- Horizontal member in the side of a machine guard. It ties a front post to a rear post and holds the edges of clear panels.
- Posts: 40 mm square, centres 1,010 mm apart. The facing sides have an 8.2 mm slot with 4.5 mm lips.
- A 5 mm key can reach the slot through a hole in the post, on this member's axis.
- Panels, 5 mm thick, hang on quarter-turn clips made for an 8 mm slot. Clips are needed above and below.
- Load: a panel of up to 5.1 kg. The top member on the right also helps to hold the plate of a swing arm, by two M6 slot nuts in its top face, 20 and 55 mm from its front end. Arm and pendant weigh about 13 kg and pull with about 65 N m at the arm's pivot. The plate's front edge, on which it tips when the arm points forward, is 60 mm ahead of the nearer nut.
- Indoors, with weld spatter.
- 120 a year.

Clips are needed on two sides and the posts are slotted 40 mm profile, so the same profile suits the rail: every face has the slot, and the faces lie flush. Between posts 1,010 mm apart, the length is 1,010 - 40 = 970 mm.

The profile's core has a 6.8 mm hole, which is the tapping size for M8. Each end therefore needs only a thread, 20 mm deep, with no bracket or weld. A button-head M8 screw sits in it, its head hooks behind the post's lips, and the key tightens it through the post. A 20 mm screw loses 4.5 mm to the lip and keeps 15.5 mm in the rail.

It is sawn from 6063-T6 profile and tapped in a jig. A panel of 5 kg is a light load for this section. So is the swing arm: if the nearer nut alone held its 65 N m, 60 mm from the edge on which the plate tips, the pull would be 65 / 0.06 = 1,080 N. Even at the farther nut, 55 mm from the post, that bends the rail with no more than 1,080 x 0.055 = 59 N m. On a section modulus of 5.6 cm³ this is 11 MPa, against a yield strength of about 170 MPa.

The part in build123d (millimetres):

```python
"""Side rail."""

from build123d import *

SIDES = (-1, 1)
CUT = Mode.SUBTRACT


def pm(half, middle=0):
    """The two values that lie half to each side of the middle."""
    return (middle - half, middle + half)


TAP_DRILL = {3: 2.5, 4: 3.3, 5: 4.2, 6: 5, 8: 6.8, 10: 8.5, 12: 10.2, 16: 14, 20: 18.5}
PROFILE, SLOT_W, SLOT_LIP, SLOT_ROOM, SLOT_DEPTH = 40, 8.2, 4.5, 20, 12.3
HALF = PROFILE / 2
GUARD_D = 1050
SIDE_RAIL_L = GUARD_D - 2 * PROFILE


def boss(points, way, d, length, mode=Mode.ADD):
    """A cylinder from each point along way."""
    with Locations(*[Plane(p, z_dir=way).location for p in points]):
        Cylinder(d / 2, length, align=(Align.CENTER, Align.CENTER, Align.MIN), mode=mode)


def drill(points, way, d, depth):
    boss(points, way, d, depth, CUT)


def outline(*corners):
    """A sketch through corners (x, y), or (x, y, radius) where they are rounded."""
    with BuildSketch() as sketch:
        with BuildLine():
            Polyline(*[c[:2] for c in corners], close=True)
        make_face()
        for radius in sorted({c[2] for c in corners if len(c) > 2}):
            spots = [Vector(c[:2]) for c in corners if c[2:] == (radius,)]
            fillet([v for v in sketch.vertices() if any((Vector(v) - s).length < 1e-4 for s in spots)], radius)
    return sketch.sketch


def profile_section():
    """The corners of the slotted profile's outline and of its four voids."""
    mouth, room, lip, floor = SLOT_W / 2, SLOT_ROOM / 2, HALF - SLOT_LIP, HALF - SLOT_DEPTH
    flank = [(mouth, HALF), (mouth, lip), (room, lip), (room, room + 2.3), (floor - 2.3, floor)]
    side = [(HALF, HALF, 3), *flank, *[(-x, y) for x, y in flank[::-1]]]
    void = [(12.2, 12.2), (17.6, 12.2), (17.6, 17.6), (12.2, 17.6)]
    rim, voids = [], []
    for _ in range(4):
        rim, voids = rim + side, voids + [void]
        side, void = ([(-c[1], c[0], *c[2:]) for c in corners] for corners in (side, void))
    return rim, voids


def profile(z0, z1):
    rim, voids = profile_section()
    with BuildPart() as bar:
        with BuildSketch(Plane.XY.offset(z0)):
            add(outline(*rim))
            for void in voids:
                add(outline(*void), mode=CUT)
            Circle(TAP_DRILL[8] / 2, mode=CUT)
        extrude(amount=z1 - z0)
    return bar.part


length = SIDE_RAIL_L

with BuildPart() as rail:
    add(profile(*pm(length / 2)))
    for s in SIDES:
        drill([(0, 0, s * length / 2)], (0, 0, -s), 8, 20)

result = rail.part
```
